The front idler of our tracked robot hangs on an M6 screw through a 1.5 mm steel side wall, close to the wall's free front edge. We need a piece on the outside of the wall that carries the screw's bending moment back to stiffer ground.

Take the middle of the idler's adjustment as datum. The M6 screw can be set 3.5 mm forward or back from there, and an 18 mm washer clamps it from outside. An M4 screw sits 34.6 mm to the rear and 11.5 mm up, just under the fold between wall and deck.

With the track jammed, the idler is pulled rearward with up to 166 N, acting 26.5 mm outboard of the wall's face. The track's inner edge runs 6 mm from the wall. Indoor use, 1,000 a year.

The moment at the wall is 166 x 26.5 = 4,400 N mm. A flat link between the two screws carries it in bending, so thickness counts most. I choose 3 mm S355, laser-cut, then zinc plated and blackened.

The front eye has a 10 mm radius, which supports the whole 18 mm washer in mid-slot; set fully forward, the washer overhangs it by 2.5 mm. Its slot is 13 x 6.6 mm, for the M6 screw and its 7 mm of adjustment. Beside the slot 13.4 mm of width remains, so even if the plate took everything it would see 4,400 / (13.4 x 3² / 6) = 219 MPa, against 355. The same strip in 1.5 mm sheet would see four times that and yield.

Towards the M4 screw the moment falls away, so straight tangents narrow the plate to an eye of 6 mm radius with a 4.5 mm hole. At 3 mm it also leaves half of the gap to the track free.

The model, in CadQuery:

```python
"""Idler plate. Its origin is the middle of the idler's slot."""

import math
import cadquery as cq

CLEAR = {3: 3.4, 4: 4.5, 5: 5.5, 6: 6.6}  # clearance holes
ARM_T = 3
IDLER = (-154.6, 72.5)
IDLER_SLOT = (13, CLEAR[6])  # under the washers: it sets the track's length by 12, and a link is 10
IDLER_PLATE_T, IDLER_PLATE_EYES = ARM_T, (10, 6)  # it leads the idler's moment back to the fold: the wall then bears 6 N m, and a jammed track gives 4
IDLER_PLATE_SCREW = (-120, 84)


def turned(point, degrees, about=(0, 0)):
    c, s = math.cos(math.radians(degrees)), math.sin(math.radians(degrees))
    return about[0] + c * point[0] - s * point[1], about[1] + s * point[0] + c * point[1]


screw, (large, small) = tuple(a - b for a, b in zip(IDLER_PLATE_SCREW, IDLER)), IDLER_PLATE_EYES
heading, lean = math.degrees(math.atan2(screw[1], screw[0])), math.degrees(math.acos((large - small) / math.hypot(*screw)))
plate = (
    cq.Workplane("XY")
    .moveTo(*turned((large, 0), heading - lean))
    .lineTo(*turned((small, 0), heading - lean, screw))
    .threePointArc(turned((small, 0), heading, screw), turned((small, 0), heading + lean, screw))
    .lineTo(*turned((large, 0), heading + lean))
    .threePointArc(turned((-large, 0), heading), turned((large, 0), heading - lean))
    .close()
    .extrude(IDLER_PLATE_T)
    .faces(">Z")
    .workplane(origin=(0, 0, 0))
    .slot2D(*IDLER_SLOT)
    .cutThruAll()
    .pushPoints([screw])
    .hole(CLEAR[4])
)

result = plate
```
